We need the plate that shows in the door's edge and closes the front of a spring latch. Its datum is the centre of the edge recess, which is 57.6 high and 29.2 wide. The door's edge is bevelled 1 in 16, so bolt and plunger slide 3.6 degrees off square to the plate.

The latch case behind it has a flange whose front lies 2 below the door's edge. Four zinc studs stand on the flange, on a grid 28 high by 17 wide, and are to hold plate and case together as one cartridge; staking swells them to 3.2 mm. Two M4 flat-head screws, 41.3 apart vertically, fix the cartridge to the door.

The bolt is of stainless steel 304 and greased at assembly. It is 16 high and reaches from 4 on the outdoor side to 9 on the indoor side, with corners trimmed to a radius of 10.3. Beside it, from 4.2 to 8.2 outdoors, slides a plunger 6 high. The bolt's round collar, 10.5 in radius but almost wholly cut away for a pawl above 5.3 from the centre, must stop against the plate each time it springs out. Outdoor air, 500,000 cycles, 5,000 plates a year.

The recess and flange leave a plate of 57 x 28.6 x 2, flush with the door's edge. Stainless steel 304 stands the weather. The bolt is of the same steel, and a dry pair would gall, so the plate relies on the latch's grease to stand the rubbing. It is laser-cut, drilled, countersunk and tumbled.

Bolt and plunger each get 0.3 mm of play all round at the front. The edge's bevel shifts the opening by 2 / 16 = 0.13 mm through the plate's thickness, which still leaves the bolt over 0.15 mm on the indoor side at the back. They run only 0.2 apart, so their holes merge into one opening and no thin web is left between them. Above and below the bolt, the opening ends 8.3 from the centre. The 10.5 collar therefore lands on about 2 mm of plate at the lower end. At the upper end the cut for the pawl leaves it next to nothing to land with, but it also meets 1.2 mm of plate on the indoor side and the plate just above and below the plunger, so it still stops without tipping.

The four stud holes are 3.2 wide and countersunk to 4.8 at the front. The studs must be cast at 3.0, so that the plate drops over them. The zinc fills the holes when the studs are staked, which holds the plate without standing proud. At least 3.5 mm of steel remains between each countersink and the bolt's opening.

The screw holes are countersunk for 7.5 mm heads, 1.5 deep, so the heads also lie flush.

The part in OpenSCAD (millimetres):

```openscad
// Faceplate, lying on its side: x runs up the door's edge, y outdoors, and the front is at z = 0.

$fn = 96;

FRONT_H = 57;
FRONT_W = 28.6;
FRONT_T = 2;
FRONT_PITCH = 41.3;
BOLT_H = 16;
BOLT_T = 13;
BOLT_FLAT = 4;
COLLAR_R = 10.3;
STUD_D = 3.2;
STUD_HEAD = 4.8;
STUD_GRID = [28, 17];
PLUNGER_W = 6;
PLUNGER_T = 4;
PLAY = 0.6; // in mortises and slots
CLEAR = 4.5; // M4 clearance hole to ISO 273
FLAT_HEAD = 7.5; // head of an M4 DIN 965 screw
eps = 0.01;

// A hole through the faceplate with a 90 degree countersink at the front.
module csk_hole(d, head) {
    translate([0, 0, -FRONT_T - eps])
        cylinder(h = FRONT_T + 2 * eps, d = d);
    translate([0, 0, -head / 2])
        cylinder(h = head / 2 + eps, r1 = 0, r2 = head / 2 + eps);
}

// The countersunk holes of the faceplate, which the case's four studs fill when they are staked.
module stud_holes() {
    for (x = [-1, 1], y = [-1, 1])
        translate([x * STUD_GRID[0] / 2, y * STUD_GRID[1] / 2, 0])
            csk_hole(STUD_D, STUD_HEAD);
}

module bolt_section(play = 0) {
    intersection() {
        translate([0, BOLT_FLAT - BOLT_T / 2])
            square([BOLT_H + 2 * play, BOLT_T + 2 * play], center = true);
        circle(r = COLLAR_R + play);
    }
}

difference() {
    translate([0, 0, -FRONT_T])
        linear_extrude(FRONT_T)
            difference() {
                offset(r = 1) offset(delta = -1)
                    square([FRONT_H, FRONT_W], center = true);
                bolt_section(PLAY / 2);
                translate([0, BOLT_FLAT + 0.2 + PLUNGER_T / 2])
                    square([PLUNGER_W + PLAY, PLUNGER_T + PLAY], center = true);
            }
    for (x = [-1, 1])
        translate([x * FRONT_PITCH / 2, 0, 0])
            csk_hole(CLEAR, FLAT_HEAD);
    stud_holes();
}
```
